- Cylinder and rear body of an air-driven drain grab. Air ahead of the piston drives it back. 300 a year.
- Datum: cylinder axis, z forward; the cover's seat is at z = -2.
- Cover: 55 mm across, 39.94 mm spigot with O-ring to z = -6. Three M3 screws on a 24 mm radius reach z = -8.5.
- Piston: 39.7 mm, sealed for a 40 mm bore; its back face moves from z = -14.2 to -21.5 and must stop there.
- Rear fitting: seats at z = -39; M20 x 1.5 stud to z = -25.5, 20.16 mm pilot 2 mm long.
- Rope eye bolt: M6 x 8, 10 mm collar; 2 kN straight back or in line with a load at z = 55.
- The room behind the piston breathes through two M8 x 1 filter plugs, 4.5 mm long.
- 8 bar, tested at 12. Sewage and grit; must slide backwards past pipe joints. Keep it light.

The brief wants a light pressure body that also anchors a rope. I turn it from 6061-T6 bar; bore and outside are cut in one chucking.

At 55 mm outside the wall is 7.5 mm. The M3 threads leave 4.5 mm of it, so 12 bar gives 1.2 × 20 / 4.5, about 5 MPa. A 20-degree lead-in takes the O-rings into the bore. The bore ends at z = -21.5 in a ring that stops the piston, with a 35 mm recess inside it.

Behind that the outside tapers from 55 to 29 mm, which helps it back past joints and leaves solid metal round the rear thread. The eye's seat is sunk there, leaning 30 degrees outward, so neither pull lies more than 30 degrees off the bolt. Its tapped hole breaks into the recess, and threadlocker seals it. The filter plugs stand square on the cone, each joined to the recess by a 3 mm hole.

The model, in CadQuery:

```python
"""Housing."""

import math
import cadquery as cq

CLAW_COUNT = 3
CLAW_ANGLES = [k * 360 / CLAW_COUNT for k in range(CLAW_COUNT)]
SCREW_ANGLES = [a + 180 / CLAW_COUNT for a in CLAW_ANGLES]
EDGE = 0.3  # broken edges
M3_D = 3
M3_CORE = 2.5
M6_D = 6
M6_CORE = 5
M8_D = 8
M8_CORE = 7
INLET_D, INLET_PITCH = 20, 1.5
HEAD_D = 55
HOUSING_FRONT, CONE_START, HOUSING_BACK = -2, -21.5, -39
BACK_D = 29
CONE_BLEND = 3
CONE_ANGLE = math.degrees(math.atan((HEAD_D - BACK_D) / 2 / (CONE_START - HOUSING_BACK)))
BORE_D = 40  # H8
BORE_FLOOR = -21.5  # the ring that stops the piston just before the claws' tips meet
BORE_LEAD_L, BORE_LEAD_R = 1.1, 0.4  # 20 degrees, for the O-rings
SUMP_D, SUMP_FLOOR = 35, -22
SCREW_CIRCLE_R = 24
CAP_TAP_DEPTH, CAP_DRILL_DEPTH = 8.5, 10.5
BREATHER_ANGLES, BREATHER_Z = (290, 355), -31
BREATHER_TAP_DEPTH, BREATHER_DRILL_DEPTH = 6.5, 8
VENT_D, VENT_R, VENT_DEPTH = 3, 15, 3.5  # from the sump to each breather
EYE_ANGLE = 147
EYE_SEAT_R, EYE_SEAT_Z, EYE_LEAN, EYE_HEIGHT = 18.3, -30, 30, 12.5  # the ring's centre stands so high above the seat
EYE_SPOT_D, EYE_DISH_D, EYE_DISH_ROUND = 11, 22, 10  # the dish lets the eye turn as it is screwed in
EYE_TAP_DEPTH, EYE_DRILL_DEPTH = 11.5, 13  # right through into the sump; the threadlocker seals it
INLET_TAP_END = -23.2
PILOT_D = 20.2
PILOT_DEPTH = 2.5


def half_section(points):
    """The half section of a turned piece, from points (diameter, z)."""
    return cq.Workplane("XZ").polyline([(d / 2, z) for d, z in points]).close()


def drill_point(d):
    """Length of a 140 degree drill's point."""
    return d / 2 / math.tan(math.radians(70))


def blind_hole(d, depth):
    """A drilled hole from z = 0 down, with the drill's point."""
    return half_section([(0, 0), (d, 0), (d, -depth), (0, -depth - drill_point(d))]).revolve(360, (0, 0, 0), (0, 1, 0))


def tapped_hole(d, core, tap_depth, drill_depth):
    return half_section([(0, 0), (d, 0), (d, -tap_depth), (core, -tap_depth), (core, -drill_depth),
                         (0, -drill_depth - drill_point(core))]).revolve(360, (0, 0, 0), (0, 1, 0))


def eye_place():
    """The eye bolt's seat; z points out of it."""
    return (cq.Location((0, 0, 0), (0, 0, 1), EYE_ANGLE)
            * cq.Location((EYE_SEAT_R, 0, EYE_SEAT_Z), (0, 1, 0), 180 - EYE_LEAN))


def breather_place(angle):
    """The mouth of a breather's hole; z stands square on the cone."""
    r = HEAD_D / 2 - (CONE_START - BREATHER_Z) * math.tan(math.radians(CONE_ANGLE))
    return cq.Location((0, 0, 0), (0, 0, 1), angle) * cq.Location((r, 0, BREATHER_Z), (0, 1, 0), 90 + CONE_ANGLE)


def eye_dish():
    return cq.Workplane("XY").circle(EYE_DISH_D / 2).extrude(EYE_DISH_D).faces("<Z").edges().fillet(EYE_DISH_ROUND)


core, pilot = INLET_D - INLET_PITCH, HOUSING_BACK + PILOT_DEPTH
housing = (
    half_section([(0, HOUSING_BACK), (BACK_D, HOUSING_BACK), (HEAD_D, CONE_START), (HEAD_D, HOUSING_FRONT - EDGE),
                  (HEAD_D - 2 * EDGE, HOUSING_FRONT), (0, HOUSING_FRONT)])
    .revolve(360, (0, 0, 0), (0, 1, 0))
    .edges(cq.selectors.NearestToPointSelector((0, 0, CONE_START)))
    .fillet(CONE_BLEND)
)

# cylinder, sump, and the thread and pilot of the inlet piece
housing = housing.cut(
    half_section([(0, HOUSING_FRONT), (BORE_D + 2 * BORE_LEAD_R, HOUSING_FRONT), (BORE_D, HOUSING_FRONT - BORE_LEAD_L), (BORE_D, BORE_FLOOR),
                  (SUMP_D, BORE_FLOOR), (SUMP_D, SUMP_FLOOR), (core, SUMP_FLOOR), (core, INLET_TAP_END), (INLET_D, INLET_TAP_END), (INLET_D, pilot),
                  (PILOT_D, pilot), (PILOT_D, HOUSING_BACK + EDGE), (PILOT_D + 2 * EDGE, HOUSING_BACK), (0, HOUSING_BACK)])
    .revolve(360, (0, 0, 0), (0, 1, 0))
)

breather = tapped_hole(M8_D, M8_CORE, BREATHER_TAP_DEPTH, BREATHER_DRILL_DEPTH)
vent = blind_hole(VENT_D, VENT_DEPTH).translate((VENT_R, 0, SUMP_FLOOR))
for a in BREATHER_ANGLES:
    housing = housing.cut(cq.Workplane(obj=breather.val().moved(breather_place(a))))
    housing = housing.cut(vent.rotate((0, 0, 0), (0, 0, 1), a))

screw_hole = tapped_hole(M3_D, M3_CORE, CAP_TAP_DEPTH, CAP_DRILL_DEPTH).translate((SCREW_CIRCLE_R, 0, HOUSING_FRONT))
for a in SCREW_ANGLES:
    housing = housing.cut(screw_hole.rotate((0, 0, 0), (0, 0, 1), a))

for tool in (
    eye_dish().translate((0, 0, EYE_HEIGHT - EYE_DISH_ROUND)),
    cq.Workplane("XY").circle(EYE_SPOT_D / 2).extrude(EYE_HEIGHT),
    tapped_hole(M6_D, M6_CORE, EYE_TAP_DEPTH, EYE_DRILL_DEPTH),
):
    housing = housing.cut(cq.Workplane(obj=tool.val().moved(eye_place())))

result = housing
```
